This link joins a crank to a reciprocating blade in a hedge cutter. The crank's journal is 37.94 mm in diameter and circles at a radius of 9 mm, 1,200 times a minute. A flange on one side and a steel face on the other leave 5.5 mm of width for the link. At the blade's end a hardened pin of 11.92 mm is held fast in the link and turns in the blade. The centres are 70 mm apart.

The blade is 2.5 mm thick and lies beside the link, its middle 3.8 mm from the link's middle. When the blades jam, up to 1,330 N passes through at mid-stroke, pull or push.

The crank's chamber has a radius of 37 mm and opens into a passage 32 mm wide, which ends 89.5 mm from the crank's centre. Opposite the passage, the teeth of the drive pinion come within 33.7 mm of the crank's centre, and they overlap the link's thickness by up to 1 mm. Everything runs in grease. 600 a year.

I make it a flat link, 5 mm thick, so it runs in the 5.5 mm space with 0.5 to spare. A flat shape can be cut by laser from 6 mm C45 plate, and only the two faces and the two eyes need machining.

The big eye is 38, with 0.06 of play on the journal. Its outside of 47 leaves a wall of 4.5, and at a throw of 9 it sweeps 32.5, inside the 37 mm chamber and 1.2 clear of the pinion's teeth. The small eye is bored 11.90, so the pin presses in 0.02 tight. Its outside is 19, and at the end of the stroke it reaches 88.5 from the crank's centre, 1 short of the passage's end.

The shank is 13 wide, with 14 mm fillets into both eyes. The blade sits 3.8 mm to one side, so a jam also bends the link. If the link takes all of that, the stress is about 115 MPa in the shank and 210 beside the small eye, which hardened C45 bears.

The big eye is a plain bearing, and the faces rub on the flange and the steel face. So the link is hardened to 48 HRC, and then both faces are ground to 5 mm, which takes off scale and warping, and both eyes are ground.

CAD program (CadQuery, mm):

```python
"""Connecting rod."""

import cadquery as cq

ROD_CENTRES = 70
ECCENTRIC_D = 38
CON_T, CON_BIG, CON_SMALL, CON_SHANK = 5, 47, 19, 13
BLADE_EYE = 12
WRIST_PLAY = 0.08
WRIST_PRESS = 0.02
WRIST_D = BLADE_EYE - WRIST_PLAY

big_end = cq.Workplane("XY").circle(CON_BIG / 2).extrude(CON_T)
small_end = cq.Workplane("XY").center(ROD_CENTRES, 0).circle(CON_SMALL / 2).extrude(CON_T)
shank = cq.Workplane("XY").box(ROD_CENTRES, CON_SHANK, CON_T, centered=(False, True, False))

result = (
    big_end.union(shank)
    .union(small_end)
    .edges("|Z")
    .filter(lambda e: abs(abs(e.Center().y) - CON_SHANK / 2) < 0.01)
    .fillet(14)
    .faces(">Z")
    .workplane(origin=(0, 0, CON_T))
    .hole(ECCENTRIC_D)
    .faces(">Z")
    .workplane(origin=(ROD_CENTRES, 0, CON_T))
    .hole(WRIST_D - WRIST_PRESS)
)
```
